Two hand knobs on our welding table press its sliding posts tight in the leg heads. Design the knob; the screw exists.

Distances are forward from the post's front face. The M8 screw touches the post, and its shoulder is at 14 mm. From there a knurled head, 12 mm in diameter and 22.5 mm long, points forward for the knob to hold. The leg head's face is at 2.4 mm, and a nut on it reaches 8.9 mm. With the tabletop upright, its rim passes at 41 mm, and the knob must clear it even when slackened one turn, which is 1.25 mm.

A gloved hand must give 3 Nm with no more than 120 N. The knob is knocked about in vans and sees spatter and damp. 40,000 a year.

The rim sets the height. From the shoulder there is 41 − 14 − 1.25 = 25.8 mm, so the knob is 25 mm high, which still covers the end of the steel head by 2.5 mm.

Six lobes, about 46 mm across, give a gloved hand something to push against. Pressed on opposite lobes, 3 Nm takes 3/0.046 = 65 N each, well under the limit. The lobed skirt is only 11 mm deep and sits at the front, which leaves 26 mm behind it for fingers.

The knob is moulded in PA6-GF30 directly round the screw's head, so the plastic fills the knurl, which isn't drawn, and can't turn on it. Glass-filled nylon has the stiffness for thin walls and takes knocks.

The head is a hollow shell with 2.5 mm walls, since a solid lump would sink. A 17 mm hub surrounds the steel, and six 1.3 mm ribs carry the torque from lobes to hub. Draft is 1 degree, with the mould parted at the skirt's edge.

CAD program (FreeCAD, mm):

```python
"""Star knob. Origin on the hub's rear face, at the screw's shoulder, 14 mm forward of the post's front face; z points forward."""

import FreeCAD as App
import Part
from FreeCAD import Vector
from math import cos, radians, sin, sqrt, tan

KNOB_D = 48
KNOB_H = 25
KNOB_SKIRT = 11
KNOB_HUB_D = 17
KNOB_LOBES = 6
KNOB_LOBE_R = 4
KNOB_DIP = 1
KNOB_WALL = 2.5
KNOB_RIB = 1.3
KNOB_HEAD_D = 12
KNOB_HEAD_L = 22.5
DRAFT = 1


def polar(r, angle, z):
    """The point at a radius and an angle in degrees."""
    return Vector(r * cos(radians(angle)), r * sin(radians(angle)), z)


def star_wire(wall, inset, z):
    """The outline of the head: round lobes joined by shallow dips."""
    half = 180 / KNOB_LOBES
    tip_r = KNOB_D / 2 - wall / cos(radians(half))
    half_chord = tip_r * sin(radians(half))
    dip_r = (half_chord**2 + KNOB_DIP**2) / (2 * KNOB_DIP)
    lobe_r = KNOB_LOBE_R - wall

    # distances of the arc centres from the axis, each lobe tangent to its dips
    dip_c = tip_r * cos(radians(half)) - KNOB_DIP + dip_r
    lobe_c = dip_c * cos(radians(half)) - sqrt((dip_r + lobe_r)**2 - (dip_c * sin(radians(half)))**2)

    # the inset keeps the centres
    dip_r += inset
    lobe_r -= inset

    edges = []
    for i in range(KNOB_LOBES):
        angle = 2 * half * i
        lobe = polar(lobe_c, angle, z)
        next_lobe = polar(lobe_c, angle + 2 * half, z)
        dip_before = polar(dip_c, angle - half, z)
        dip_after = polar(dip_c, angle + half, z)
        a = lobe + (dip_before - lobe).normalize() * lobe_r
        b = lobe + (dip_after - lobe).normalize() * lobe_r
        c = next_lobe + (dip_after - next_lobe).normalize() * lobe_r
        edges.append(Part.Arc(a, polar(lobe_c + lobe_r, angle, z), b).toShape())
        edges.append(Part.Arc(b, polar(dip_c - dip_r, angle + half, z), c).toShape())
    return Part.Wire(edges)


def knob_form(wall=0):
    """The six-lobed head; with a wall, the room inside."""
    height = KNOB_SKIRT - wall
    bottom = KNOB_H - KNOB_SKIRT
    top = bottom + height
    form = Part.makeLoft(
        [star_wire(wall, 0, bottom), star_wire(wall, height * tan(radians(DRAFT)), top)],
        True,
        True,
    )
    top_edges = [e for e in form.Edges if e.CenterOfMass.z > top - 0.01]
    return form.makeFillet(1 if wall else 1.5, top_edges)


def rib_wire(inset, z):
    """The outline of a rib right across the knob."""
    x = KNOB_D / 2 - KNOB_WALL - inset
    y = KNOB_RIB / 2 - inset
    return Part.makePolygon([
        Vector(-x, -y, z),
        Vector(x, -y, z),
        Vector(x, y, z),
        Vector(-x, y, z),
        Vector(-x, -y, z),
    ])


def knob_hub():
    """The hub, and a rib from it to each lobe."""
    under_face = KNOB_H - KNOB_WALL / 2
    hub_r = KNOB_HUB_D / 2
    hub = Part.makeCone(hub_r - under_face * tan(radians(DRAFT)), hub_r, under_face)

    rib_h = KNOB_SKIRT - 1.5 * KNOB_WALL
    rib = Part.makeLoft(
        [rib_wire(rib_h * tan(radians(DRAFT)), under_face - rib_h), rib_wire(0, under_face)],
        True,
        True,
    )
    ribs = [
        rib.rotated(Vector(0, 0, 0), Vector(0, 0, 1), 360 / KNOB_LOBES * i)
        for i in range(KNOB_LOBES // 2)
    ]
    return hub.multiFuse(ribs).removeSplitter()


knob = knob_form().cut(knob_form(KNOB_WALL))
knob = knob.fuse(knob_hub()).removeSplitter()
knob = knob.cut(Part.makeCylinder(KNOB_HEAD_D / 2, KNOB_HEAD_L))

result = knob
Part.show(result)
```
